Under a toy quadcopter hangs a slide-in battery, and this part carries it. Datum: aircraft centre, ground at z = 0, tail toward +y.

- Module, about 18 g: 27.6 mm wide, from z = 12.25 to 22.3, nose at y = −18.5. Rails 29.2 mm wide have their underside at z = 21.4. A sprung barb, 5 mm wide, hangs 1.1 mm below it with its steep face at y = 42.9. Behind the barb a thumb pad hangs 3 mm below the module, from y = 46.1; the bay must end ahead of it.
- Connector header: 6.4 by 3.6 mm, rear face at y = −18.55, foot at z = 12.2, with an 8.4 mm flange in its lowest 4.5 mm, whose rear face is at y = −19.9.
- Frame: four recesses, 3.8 mm wide, at (±16.7, ±22.4), from z = 22.5 up to seats at 23.9 with 1.6 mm holes.
- A screw at (0, 36) is driven from below.

Keep 7 mm off the ground. The cell warms in use. Falls from 0.75 m. Moulds open straight; 200,000 a year.

The bay is an open trough in moulded ABS, with 1.1 mm side walls and a 1 mm floor. The module has about 0.3 mm a side, and lead-ins at the mouth guide it. The walls stop at z = 21.1, under the module's rails, so a module put in upside down finds the trough too narrow.

A pocket at the front holds the header: its front wall takes the push of plugging in, and shoulders hold the flange when the battery is pulled out.

Four flanges reach the frame's recesses. Spigots of 3.6 mm enter them and take the side loads, and a screw passes through each.

The floor runs on to y = 45.7 under the latch. Nothing walls it in there, so two keels 2.8 mm deep stiffen it; they end 8.4 mm above the ground. A window 5.6 mm wide catches the barb with 0.3 mm of play and also lets the driver reach the screw at y = 36. Four slots in the floor cool the cell.

The model, in CadQuery:

```python
"""Battery bay."""

import math
import cadquery as cq

ROTOR_AT = 46.5  # half the side of the rotor square
ROTORS = {"front left": (1, -1, 150), "front right": (-1, -1, 30), "rear right": (-1, 1, 330), "rear left": (1, 1, 210)}
DRAFT = 1
LEAN = math.tan(math.radians(DRAFT))
SLIP = 0.1  # play on each side of a moulded spigot
CLEAR_D = 1.6
RING_SCREW_R, RING_SCREW_TURN = 38.3, 9  # beside each spoke
RING_SEAT_Z, RECESS_W = 23.9, 3.8
TOWER_Y = 36
PACK_HALF = 13.8
PACK_NOSE_HALF = 7.9
PACK_NOSE = -18.5
PACK_SHOULDER = -12.6
CASE_WALL = 1
RAIL_HALF = 14.6
ENTRY_L, ENTRY_H = 1.2, 0.7  # lead-ins of module and bay
LATCH_W = 10.5
BARB_Y = 42.9
BARB_W = 5
BARB_PLAY = 0.3
CHEEK_T = 1.25
BAY_GAP, BAY_FLOOR, BAY_TOP, BAY_MOUTH, BAY_TAIL = 0.25, 12.2, 21.1, 27, 45.7
BAY_WALL, KEEL_Y, KEEL_H = 1.1, 16, 2.8
EAR_Z = BAY_TOP - CASE_WALL
JACK_W = 6.4
JACK_FLANGE = 8.4
HEADER_Y = PACK_NOSE - 0.05
HEADER_L = 3.6


def hand(name):
    """1 for a rotor that turns anticlockwise from above."""
    return ROTORS[name][0] * ROTORS[name][1]


def ear_place(name):
    """The ring screw that also carries the battery bay."""
    sx, sy, bearing = ROTORS[name]
    angle = math.radians(bearing + hand(name) * RING_SCREW_TURN)
    return (sx * ROTOR_AT + RING_SCREW_R * math.cos(angle), sy * ROTOR_AT + RING_SCREW_R * math.sin(angle))


def peg(d, z0, z1, x=0, y=0):
    """A round feature, d across at z0, that narrows by the draft toward z1."""
    return cq.Workplane(obj=cq.Solid.makeCone(d / 2, d / 2 - (z1 - z0) * LEAN, z1 - z0, cq.Vector(x, y, z0)))


def bore(d, z0, z1, x, y, lead):
    """A straight hole from its mouth at z0, with a lead-in."""
    return (
        cq.Workplane("XZ")
        .polyline([(0, z0), (d / 2 + lead, z0), (d / 2, z0 + lead), (d / 2, z1), (0, z1)])
        .close()
        .revolve(360, (0, 0, 0), (0, 1, 0))
        .translate((x, y, 0))
    )


def both_sides(half):
    """The whole outline from its half at +x."""
    return half + [(-x, y) for x, y in reversed(half)]


def drafted(half, z0, z1):
    """A prism on an outline that is symmetric about x = 0; it narrows by the draft from z0 to z1."""
    return cq.Workplane("XY", origin=(0, 0, z0)).polyline(both_sides(half)).close().extrude(z1 - z0, taper=DRAFT)


def wedge(half, y, z, run, rise):
    """What a lead-in takes off an edge that lies along x at y, z: run along y, and rise along z."""
    corners = [(y - run, z - 2 * rise), (y - run, z + 2 * rise), (y + 2 * run, z - rise), (y + 2 * run, z - 2 * rise)]
    return cq.Workplane("YZ", origin=(-half, 0, 0)).polyline(corners).close().extrude(2 * half)


def pack_outline(grow, end, nose=None):
    """Half the battery's outline, grown at the sides and the nose."""
    nose, slant = PACK_NOSE - grow if nose is None else nose, grow * math.tan(math.radians(22.5))
    return [(PACK_NOSE_HALF + slant, nose), (PACK_HALF + grow, PACK_SHOULDER - slant), (PACK_HALF + grow, end)]


def pocket(grow):
    """Half the outline of the header's pocket."""
    x = JACK_FLANGE / 2 + 0.25 + grow
    return [(x, HEADER_Y - HEADER_L - 0.25 - grow), (x, HEADER_Y - CASE_WALL + grow - 0.1)]


def make_battery_bay():
    under_floor, flare = BAY_FLOOR - CASE_WALL, BAY_GAP + (BAY_TOP - BAY_FLOOR) * LEAN / 2
    stop = HEADER_Y - (BAY_TOP - BAY_FLOOR) * LEAN
    ears = [ear_place(name) for name in ROTORS]

    bay = drafted(pack_outline(flare + BAY_WALL, BAY_MOUTH), BAY_TOP, under_floor)
    bay = bay.union(drafted(pocket(CASE_WALL), BAY_TOP, under_floor))

    # Flanges out to the four ears
    x, y = abs(ears[0][0]), abs(ears[0][1])
    for side in (1, -1):
        front = [(side * PACK_NOSE_HALF, PACK_NOSE), (side * x, -y - 2.2), (side * (x + 2.2), -y), (side * PACK_HALF, PACK_SHOULDER + 4)]
        rear = [(side * PACK_HALF, y - 6), (side * (x + 2.2), y - 0.8), (side * (x + 2.2), y + 0.8), (side * PACK_HALF, BAY_MOUTH)]
        for flange in (front, rear):
            bay = bay.union(cq.Workplane("XY", origin=(0, 0, EAR_Z)).polyline(flange).close().extrude(CASE_WALL))
    bay = bay.union(cq.Workplane("XY", origin=(0, 0, EAR_Z)).pushPoints(ears).circle(2.4).extrude(CASE_WALL))

    # The floor runs on under the latch, on two keels that start under the side walls
    side_x = PACK_HALF + CASE_WALL
    edge = [(side_x, KEEL_Y), (side_x, BAY_MOUTH), (LATCH_W / 2 + 1, BAY_TAIL)]
    inner_edge = [(x - CHEEK_T, y - back) for (x, y), back in zip(reversed(edge), (0.7, 0.3, 0))]
    floor = cq.Workplane("XY", origin=(0, 0, under_floor)).polyline(both_sides(edge)).close().extrude(CASE_WALL)
    keels = (
        cq.Workplane("XY", origin=(0, 0, under_floor - KEEL_H))
        .polyline(edge + inner_edge)
        .close()
        .extrude(KEEL_H)
        .mirror("YZ", union=True)
    )
    bay = bay.union(floor).union(keels)
    bay = bay.cut(drafted(pack_outline(flare, BAY_MOUTH + 2, stop), BAY_TOP, BAY_FLOOR))

    # Pocket and notch for the header
    bay = bay.cut(drafted(pocket(0), BAY_TOP, BAY_FLOOR))
    bay = bay.cut(drafted([(JACK_W / 2 + 0.25, HEADER_Y - 2), (JACK_W / 2 + 0.25, HEADER_Y + 1)], BAY_TOP, BAY_FLOOR))

    # Cooling slots leave three rails; a window takes the barb and lets the driver reach the tail screw
    slots = (
        cq.Workplane("XY", origin=(0, 7, under_floor))
        .rarray(11.6, 19, 2, 2)
        .rect(8.6, 16.4)
        .extrude(CASE_WALL)
        .edges("|Z")
        .fillet(2.5)
    )
    window_l = BARB_Y + BARB_PLAY - TOWER_Y + 2.3
    window = (
        cq.Workplane("XY", origin=(0, BARB_Y + BARB_PLAY - window_l / 2, under_floor))
        .rect(BARB_W + 2 * BARB_PLAY, window_l)
        .extrude(CASE_WALL)
    )
    bay = bay.cut(slots).cut(window)

    # Lead-ins at the floor's end, and on the side walls under the module's rails
    bay = bay.cut(wedge(PACK_HALF, BAY_TAIL, BAY_FLOOR, -ENTRY_L, -ENTRY_H + 0.1))
    bay = bay.cut(wedge(RAIL_HALF + 2, BAY_MOUTH, BAY_TOP, -ENTRY_L, -ENTRY_H + 0.1))

    # Spigots enter the rings' screw recesses
    for x, y in ears:
        bay = bay.union(peg(RECESS_W - 2 * SLIP, BAY_TOP, RING_SEAT_Z, x, y).faces(">Z").edges().chamfer(0.2))
    for x, y in ears:
        bay = bay.cut(bore(CLEAR_D, EAR_Z, RING_SEAT_Z, x, y, 0.15))
    return bay


result = make_battery_bay()
```
